In a small vertical press, a coil spring stands round a turning screw and holds the tool up. Design the part that centres the spring's lower end and keeps it off the screw.

The datum is the top of a fixed plate, 3 mm thick, with a 15 mm hole on the screw's axis. Directly below the plate a bearing's inner ring turns with the screw. The screw is 8 mm across and runs at up to 900 rpm. The spring has 1.6 mm wire and is 26 mm outside; it presses with 7 to 21 N. A nut moves down the screw to 46.5 mm above the datum.

It makes 6 million strokes a year, with some grease about. We build 25 presses a year.

Spring and screw may both brush this part, so I choose acetal, which slides well on steel and needs no care. Everything is round about one axis, so it is turned from bar.

A pilot of 14.7 mm sits in the plate's 15 mm hole. It is 2.5 mm long and therefore stops 0.5 mm above the turning bearing ring. A flange 27 mm across and 2 mm thick carries the whole spring end on the plate.

Above it a sleeve of 22 mm runs inside the spring, whose inner diameter is 26 − 3.2 = 22.8 mm. The 9 mm bore leaves 0.5 mm all round the screw. The sleeve ends 30 mm above the datum, 16.5 mm below the nut at its lowest. A 1 mm chamfer at the top keeps the coils from catching as they close.

The model, in CadQuery:

```python
"""Spring seat. Its pilot sits in the retainer, and its sleeve keeps the lift spring off the turning screw. The flange lies on z = 0"""

import cadquery as cq

SCREW_D = 8
THRUST_Z = (-26, -12)
RETAINER_T = 3
SEAT_D = 22
SEAT_T = 2
SEAT_H = 30
SPRING_Z = THRUST_Z[1] + RETAINER_T + SEAT_T
ARM_Z = (46, 56)
HEAD_SPRING = (28, 18.5, 56, 135)  # x, y, lower and upper anchor
SPRINGS = {"lift": (1.6, 26, 14, 124, ARM_Z[0] - SPRING_Z), "head": (0.7, 6, 66, 56, HEAD_SPRING[3] - HEAD_SPRING[2] - 3)}

SEAT_STEPS = [(14.7, -2.5, 0), (SPRINGS["lift"][1] + 1, 0, SEAT_T), (SEAT_D, SEAT_T, SEAT_H)]  # pilot, flange and sleeve: diameter, from, to

r = SCREW_D / 2 + 0.5
profile = [(r, SEAT_STEPS[0][1]), *[(d / 2, z) for d, *zs in SEAT_STEPS for z in zs][:-1], (SEAT_D / 2, SEAT_H - 1), (SEAT_D / 2 - 1, SEAT_H), (r, SEAT_H)]
seat = cq.Workplane("XZ").polyline(profile).close().revolve(360, (0, 0, 0), (0, 1, 0))

result = seat
```
